One end of a light travelling bridge rests on a sheet-aluminium deck and rolls along it inside a channel formed by the deck's curled edge.

- The channel is 17 mm high inside. The wheel runs on its floor and should come within about 1 mm of its roof, which then keeps the bridge from tipping.
- From the bracket that carries the wheel to the channel's side wall there are 12.5 mm. The steel axle's head takes 2 mm of that, and the head must clear the wall by at least 2 mm.
- The axle is 5.94 mm in diameter. Its height and length will be set to suit the wheel.
- Load 25 N, speed 200 mm/s, travel 450 mm, day and night.
- It must run dry and quietly, and must not mark the bare aluminium.
- 800 a year.

Soft on aluminium and able to run dry on steel: acetal does both, so the wheel needs neither a tyre nor a bearing. It is turned from rod and its bore is reamed to 6 mm.

The diameter is 16 mm, which leaves 1 mm under the channel's 17 mm roof. The bridge can lift by that much and no more.

The width is 8 mm. With the axle's 2 mm head and small end gaps it takes 10.2 mm of the 12.5 mm, so the head clears the side wall by 2.3 mm. At that width the bore carries 25 / (6 × 8) = 0.52 MPa and slides at 200 × 3 / 8 = 75 mm/s. The product is 0.04 MPa m/s, which dry acetal bears in continuous running.

Both rims have a 0.5 mm chamfer, so a sharp edge can't score the deck if the bridge leans a little.

CAD program (FreeCAD, mm):

```python
"""Roller."""

import FreeCAD as App
import Part
from FreeCAD import Vector

ROLLER_D = 16
ROLLER_W = 8
AXLE_D = 6
ROLLER_BODY = [(AXLE_D / 2, 0.1), (ROLLER_D / 2 - 0.5, 0.1), (ROLLER_D / 2, 0.6), (ROLLER_D / 2, ROLLER_W - 0.4), (ROLLER_D / 2 - 0.5, ROLLER_W + 0.1), (AXLE_D / 2, ROLLER_W + 0.1)]

points = [Vector(x, 0, z) for x, z in ROLLER_BODY]
profile = Part.Face(Part.makePolygon(points + points[:1]))
body = profile.revolve(Vector(0, 0, 0), Vector(0, 0, 1), 360)

result = body
Part.show(result)
```
